Rain must not creep under the lid of our outdoor electronics box. Design the seal between lid and box.

The box's rim is 330 mm wide and 555 mm long outside. Its long sides are bare sheet edges, 2 mm thick. Its short sides are inward flanges 30 mm deep, flat from 6 mm behind the outer face. Everything on the rim is at one height.

Four spacers, 8 mm across, hold the lid exactly 4 mm above the rim. They stand 120 mm either side of the centre line and 20 mm in from each end, and one of the lid's four M5 screws passes through each. The lid's own lips hang outside the rim, with 338 mm between their inner faces across the box.

The lid comes off for service, and the seal has to stay with it. Two boxes a year.

With the gap fixed at 4 mm, the thickness follows from the squeeze. Closed-cell foam 6 mm thick is pressed by a third, enough to take up an uneven sheet edge without bowing the lid. It is cut from sheet as one closed ring, so there are no joints to leak, and it is stuck to the lid so that it comes away with it.

The band is 10 mm wide. On the long sides it reaches 2 mm outside the rim and 6 mm inside its 2 mm edge, so a slightly shifted lid still seals. On the short sides it starts 6 mm behind the outer face, where the flange becomes flat, and ends where the spacers begin. Overall it measures 334 × 543 mm.

One limit remains: the lid's four screws stand inside the ring. Water that gets past a screw head is not stopped by this seal, so the heads need sealant.

The model, in build123d:

```python
"""Lid gasket. Stuck in the lid, and drawn free, at its full thickness.

x = 0 is the box's centre line; the rim's ends lie at y = -690 and -135, and its top at z = 709.
"""

from build123d import *

BEND_R = 4
BOX_X, BOX_Y, BOX_TOP, BOX_SHEET = 165, (-690, -135), 709, 2
LID_FOAM = 6
LID_GAP = 4
LID_GASKET_W = 10
LID_GASKET_OUT = 2


def outline(*corners):
    """A flat face: (u, v), or (u, v, corner radius)."""
    with BuildSketch() as shape:
        with BuildLine():
            Polyline(*[corner[:2] for corner in corners], close=True)
        make_face()
        for u, v, *radius in corners:
            if radius:
                fillet(shape.vertices().sort_by_distance((u, v, 0))[0], radius[0])
    face = shape.sketch.face()
    return face if face.normal_at().Z > 0 else -face


def span(u0, u1, v0, v1, radius=None):
    return outline(*[(u, v, radius) if radius else (u, v) for u, v in ((u0, v0), (u1, v0), (u1, v1), (u0, v1))])


front, rear, half, w = BOX_Y[0] + BOX_SHEET + BEND_R, BOX_Y[1] - BOX_SHEET - BEND_R, BOX_X + LID_GASKET_OUT, LID_GASKET_W
with BuildPart() as gasket:
    with BuildSketch(Plane.XY.offset(BOX_TOP + LID_GAP)):
        add(span(-half, half, front, rear, 1))
        add(span(w - half, half - w, front + w, rear - w, 3), mode=Mode.SUBTRACT)
    extrude(amount=-LID_FOAM)

result = gasket.part
```
